The tether of a pipe crawler plugs into a connector that must swing up when the crawler hangs or turns. Design the swinging body. Datum: hinge axis, y aft, z up, in mm.

- Bracket: two lugs with a gap of 20.2, outer faces 40 apart, hinge pin 8. Between the lugs the floor is 10 below the axis. The lugs end 11.5 behind the axis and 13 above it; their upper rear corner is rounded to a radius of 12.4.
- Travel: from level to 90 degrees up, stopped by the bracket at both ends.
- Connector: thread M20 x 1.5, 11 long, collar 27.6 across, facing aft when level. Three cores leave its back: 300 V DC, its return and earth. The earth is bonded to the connector's metal shell.
- Those cores turn into a 6 mm jumper cable, which leaves to the crawler's left through an M10 x 1 gland.
- Tether pull: up to 140 N.
- Sewage and knocks. 60 a year.

The body has to be hinge, stop and junction box at once, so I mill it from one block of 6061-T6 and anodise it. The M20 thread is masked and stays bare: anodising insulates, and a metal box round 300 V must be earthed, here through the connector's shell.

A tongue 20 mm wide fits between the lugs, with an 8.1 mm hole for the pin. Its flat underside is 10 mm below the axis and rests on the bracket's floor when level. The shoulders beside it stand 13 mm behind the axis; swung upright, they land on top of the lugs. On the way they pass the lugs' rounded corner; a square one would stand 17.4 mm from the axis and block them. No separate stops are needed.

Beside the hole the tongue has (20 - 8.1) x 20 = 238 mm², so 140 N gives 0.6 MPa. Shape, not load, sets its size.

The connector's thread is 13 mm deep. Behind it an 18.5 mm bore runs on to 36 mm, as room for the cores to turn. The gland's hole enters that room from the left, 40 mm behind the axis. The body is 40 mm wide and narrows to 30 at the connector. The roof carries a round boss with a shallow recess.

CAD program (CadQuery, mm):

```python
"""Tail carrier."""

import cadquery as cq

GLAND_D = 10
TONGUE_R = 10
TAIL_HALF = 20
TAIL_PIN_D = 8
CARRIER_END = 68
CARRIER_GLAND_Y = 40
SHOULDER = 13


def mirrored(half):
    return [*half, *[(-x, y) for x, y in reversed(half)]]


def make_tail_carrier():
    # Plan outline, with its corners rounded
    carrier = (
        cq.Workplane("XY", origin=(0, 0, -15))
        .polyline(mirrored([(17, SHOULDER), (TAIL_HALF, 24), (TAIL_HALF, 54), (15, 60), (15, CARRIER_END)]))
        .close()
        .extrude(35)
    )
    carrier = carrier.edges("|Z").edges(cq.selectors.BoxSelector((-21, 23, -16), (21, 55, 21))).fillet(3)
    carrier = carrier.edges("|Z").edges(cq.selectors.BoxSelector((-16, 59, -16), (16, 61, 21))).fillet(3.3)
    carrier = carrier.edges("|Z").edges("<Y").fillet(2)
    carrier = carrier.edges("|Z").edges(">Y").fillet(1)

    # Side profile, with the raised top
    side = (
        cq.Workplane("YZ")
        .polyline([(0, -15), (0, 17), (37.5, 17), (37.5, 20), (54, 20), (58, 17), (CARRIER_END, 17), (CARRIER_END, -15)])
        .close()
        .extrude(TAIL_HALF, both=True)
        .edges("|X")
        .edges(cq.selectors.NearestToPointSelector((0, 58, 17)))
        .fillet(6.5)
    )
    carrier = carrier.intersect(side)

    # Round boss and its recess
    carrier = carrier.union(cq.Workplane("XY", origin=(0, SHOULDER + 10, 17)).circle(19 / 2).extrude(5))
    carrier = carrier.cut(cq.Workplane("XY", origin=(0, SHOULDER + 10, 22)).circle(10.5 / 2).extrude(-3))

    # Tongue and its pin hole
    tongue = (
        cq.Workplane("YZ")
        .moveTo(SHOULDER + 1, -TONGUE_R)
        .lineTo(0, -TONGUE_R)
        .threePointArc((-TONGUE_R, 0), (0, TONGUE_R))
        .lineTo(SHOULDER + 1, TONGUE_R)
        .close()
        .extrude(TONGUE_R, both=True)
    )
    carrier = carrier.union(tongue)
    carrier = carrier.cut(cq.Workplane("YZ").circle((TAIL_PIN_D + 0.1) / 2).extrude(TONGUE_R, both=True))

    # Threaded socket and its core bore
    socket = cq.Workplane("XZ", origin=(0, CARRIER_END, 2))
    carrier = carrier.cut(socket.circle(20 / 2).extrude(13))
    carrier = carrier.cut(socket.circle(18.5 / 2).extrude(36))

    # Gland hole into the socket
    gland = cq.Workplane("YZ", origin=(TAIL_HALF, CARRIER_GLAND_Y, 2)).circle(GLAND_D / 2).extrude(-(TAIL_HALF - 7))
    return carrier.cut(gland)


result = make_tail_carrier()
```
